When a solenoid fires, this part carries the blow from its steel plunger to a live contact arm. The plunger has a bore 2.1 mm across and 3 mm deep in its top face and rises 3.4 mm. Above it the part runs inside a return spring, 3.2 mm clear, and through a 2.3 mm hole in the core. The arm's flat underside lies 14.9 mm above the plunger's resting top face, and its pivot is 20.4 mm to the side and 3 mm below that underside. The arm must turn at least 6 degrees. Expect up to 60 N. The part touches the arm while the contact opens, so it must not conduct. 180,000 a year.

Steel would be the obvious striker, but here it would put the arm's potential on the plunger, right beside the supply-side coil. Pultruded glass-fibre rod insulates and is strong along its length. It is bought at 2 mm and only has to be cut, so no tool is needed.

At 60 N the rod sees 19 MPa in compression, little for this material. The 2 mm diameter fits the plunger's bore, where it is glued, and passes the core with 0.15 mm of play all round.

Length is the real choice. At 17.1 mm, 14.1 mm stands out of the plunger and stops 0.8 mm short of the shut arm, so the rod takes no load off a new contact. At full stroke it lifts the arm by 2.6 mm, about 7 degrees, safely past the 6 required.

The part in CadQuery (millimetres):

```python
"""Push rod."""

import cadquery as cq

ROD_D = 2
ROD_L = 17.1

result = cq.Workplane("XY").circle(ROD_D / 2).extrude(ROD_L)
```
